This part holds a robot's battery down on its deck and stops it from sliding out in any direction. With the datum on the deck under the pack's middle, the pack is 71.6 mm long in x, or up to 73.1 with the largest cells, and 50.6 mm in y; it stands from 3.4 to 32.4 mm up on foam that pushes it upward with 77 N. M3 holes wait in the deck at x = ±8, y = ±37, the pack's leads leave one end between y = -2 and 5, a fuse stands 41 mm from the middle in x, the deck ends at y = 43, and 500 are needed yearly.

A bridge over the pack's short way, with stops at its ends, holds it on all sides in one piece. I fold it from 1.52 mm aluminium 5052, 30 mm wide.

The inside is 32.4 mm high, which sets the foam's squeeze, and 52 mm wide, so the legs clear the pack by 0.7 mm each. The feet are bent outward to the deck holes. Each carries half the push, and at the bolts the stress is 38.5 × 10.2 / 8.8 = 45 MPa, of 193.

The rear leg has two wings that turn round the pack's ends. They stand 74 mm apart, which leaves 0.45 mm at each end of the largest pack. They reach from 10 to 25 mm above the deck, about the pack's mid-height, and only 16 mm forward, so the leads stay free. Their outer faces lie 38.5 mm from the middle, clear of the fuse. The wings' roots and tips are rounded by 2 mm.

The part in build123d (millimetres):

```python
"""Battery strap."""

from build123d import *

SHEET_M3 = 3.6
THIN_SHEET = 1.52
CELL_D = 14.2
CELL_COLUMNS = 5
CELL_ROWS = 2
SLEEVE_T = 0.3
PACK_H = CELL_ROWS * CELL_D + 2 * SLEEVE_T
PAD_SQUEEZED = 3.4
STRAP_W, STRAP_SPAN, STRAP_FOOT, STRAP_CORNER_R = 30, 52, 13, 2
STRAP_H = PAD_SQUEEZED + PACK_H
THIN_BEND_R = THIN_SHEET
THIN_BEND = THIN_BEND_R + THIN_SHEET
STRAP_BOLTS = [(x, y) for y in (-37, 37) for x in (-8, 8)]
LARGEST_CELL_D, STOP_PLAY = 14.5, 0.45  # the wings clear a pack of the largest AA cells, HR6 to IEC 61951-2
STOP_X = CELL_COLUMNS * LARGEST_CELL_D / 2 + SLEEVE_T + STOP_PLAY
STOP_L, STOP_Z, STOP_H = 16, 10, 15  # two wings of the rear leg turn round the pack's ends

t, inner = THIN_SHEET, STRAP_SPAN / 2
tip = inner + t + STRAP_FOOT
with BuildPart() as strap:
    with BuildSketch(Plane.YZ) as section:
        Polygon((0, STRAP_H), (inner, STRAP_H), (inner, 0), (tip, 0), (tip, t), (inner + t, t), (inner + t, STRAP_H + t), (0, STRAP_H + t), align=None)
        for corner, radius in (((inner, STRAP_H), THIN_BEND_R), ((inner + t, t), THIN_BEND_R), ((inner, 0), THIN_BEND), ((inner + t, STRAP_H + t), THIN_BEND)):
            fillet(section.vertices().sort_by_distance(corner)[0], radius)
        mirror(about=Plane.YZ)
    extrude(amount=STRAP_W / 2, both=True)
    ends = strap.edges().filter_by(Axis.Z).group_by(Axis.Y)
    fillet(ends[0] + ends[-1], STRAP_CORNER_R)
    with BuildSketch(Plane.XY.offset(STOP_Z)) as wings:
        Polygon((0, inner), (STOP_X, inner), (STOP_X, inner - STOP_L), (STOP_X + t, inner - STOP_L), (STOP_X + t, inner + t), (0, inner + t), align=None)
        for corner, radius in (((STOP_X, inner), THIN_BEND_R), ((STOP_X + t, inner + t), THIN_BEND)):
            fillet(wings.vertices().sort_by_distance(corner)[0], radius)
        mirror(about=Plane.YZ)
    extrude(amount=STOP_H)
    tips = strap.edges().filter_by(Axis.X).filter_by_position(Axis.Y, inner - STOP_L - 0.1, inner - STOP_L + 0.1)
    roots = strap.edges().filter_by(Axis.Y).filter_by_position(Axis.Z, STOP_Z - 0.1, STOP_Z + STOP_H + 0.1).filter_by_position(Axis.X, -STRAP_W, STRAP_W)
    fillet(tips + roots, STRAP_CORNER_R)
    with Locations(*STRAP_BOLTS):
        Hole(SHEET_M3 / 2)

result = strap.part
```
